A servo motor's rotor, 0.8 kg and up to 5000 rpm, is balanced in two planes by adding putty. One plate at each end of its core takes the putty and also stops the magnets from moving lengthwise.

Requirements, from the shaft axis:
- Shaft seat 24.05 mm in diameter. The plate must stay put on it without a key, and is pushed on from one side.
- Core 34.7 mm across, flat against the plate.
- Magnets on the core, from 17.35 to 20.35 mm radius. Their ends touch the plate, and their flux must not leak through it.
- A band is wound over the magnets afterwards, 41 mm across when finished. The plate must not stand in its way.
- At most 3 mm thick, without the putty. Beyond the plate's outer face, 7 mm along the shaft is free for putty, from 13.5 mm radius out to the plate's edge.
- 120,000 a year.

Steel would bridge the ends of neighbouring magnets and short their flux, so the plate is brass, C260, blanked from 2 mm strip.

The bore is reamed to 24 mm, for 0.05 mm of press on the seat. A 0.5 mm countersink on the leading side starts it straight.

At 39 mm across, the plate covers most of the magnets' ends but stays 1 mm inside the finished band.

Ten holes of 2.5 mm on a 31.5 mm circle take the putty. They end at 17 mm radius, so the core closes them from behind, and at least 2 mm of metal remains on both sides. Filled flush, a hole holds 9.8 mm³. At about 2 g/cm³ that is 0.02 g, and five neighbouring holes together correct only 1 g·mm. Grade G 2.5, usual for motors, already lets this rotor keep 1.9 g·mm a plate at 5000 rpm, so flush holes cannot balance it: the putty must stand proud. A bead 5 mm wide and 3 mm high, keyed into the holes, corrects about 16 g·mm if it runs round half the plate, and it fits the free room.

The model, in CadQuery:

```python
"""Balance plate. The ring of holes takes balancing putty."""

import cadquery as cq

LEAD_IN = 0.5
CORE_SEAT_D = 24
POLES = 10
PLATE_D, PLATE_T, PLATE_HOLE_D, PLATE_PCD = 39, 2, 2.5, 31.5

result = (
    cq.Workplane("XY")
    .circle(PLATE_D / 2)
    .extrude(PLATE_T)
    .faces("<Z")
    .workplane()
    .cskHole(CORE_SEAT_D, CORE_SEAT_D + 2 * LEAD_IN, 90)
    .faces(">Z")
    .workplane()
    .polarArray(PLATE_PCD / 2, 0, 360, POLES)
    .hole(PLATE_HOLE_D)
)
```
